Two battery blocks of 34 kg stand side by side on a vehicle's deck. One of these parts on each outer side keeps them from sliding sideways; other parts hold them down, lengthwise and apart.

- Block: 330 long and 235 high, with a flat side. Its width varies by a few millimetres between makes.
- Deck: 8 mm steel with two M8 threads, 140 mm apart along the block and nominally 34 mm from its side. The deck ends 57 mm from the block.
- Side load: one block against one part at 0.6 g, so 200 N.
- No rattle: the part must sit tight against the block whatever its width.
- Batteries are changed every few years, from above, with a spanner.
- Indoors, near batteries.
- Two per vehicle, 240 a year.

A folded angle is enough: one leg against the block, one on the deck. I laser-cut it from 3 mm S235, fold it once and zinc plate it.

The upright leg is 45 mm high and 200 long. If all 200 N pressed at its top edge, the bend would take 200 × 42 = 8.4 N m on a modulus of 300 mm³: 28 MPa. The base is 52 mm wide, which stays 5 mm inside the deck's edge and puts 18 mm of foot outside the bolts. Tipping over that edge pulls the two bolts with 200 × 45 / 18 = 500 N together.

The holes are slots of 16 × 9 mm, lying across the block's side. They let the angle move 4 mm either way, so the fitter pushes it against the battery and then tightens. M8 × 12 bolts fill the deck's thread.

CAD program (CadQuery, mm):

```python
"""Battery angle."""

import cadquery as cq

SHEET_T = 3
ANGLE_HOLES = [(34, s * 70) for s in (-1, 1)]
BEND_R = 2 * SHEET_T  # outside radius

angle = (
    cq.Workplane("XZ")
    .moveTo(0, 45)
    .lineTo(0, BEND_R)
    .tangentArcPoint((BEND_R, 0), relative=False)
    .lineTo(52, 0)
    .lineTo(52, SHEET_T)
    .lineTo(BEND_R, SHEET_T)
    .tangentArcPoint((SHEET_T, BEND_R), relative=False)
    .lineTo(SHEET_T, 45)
    .close()
    .extrude(100, both=True)
)

window = cq.Sketch().push(ANGLE_HOLES).rect(16, 9).reset().vertices().fillet(4)
angle = angle.cut(cq.Workplane("XY").placeSketch(window).extrude(2 * SHEET_T))

result = angle
```
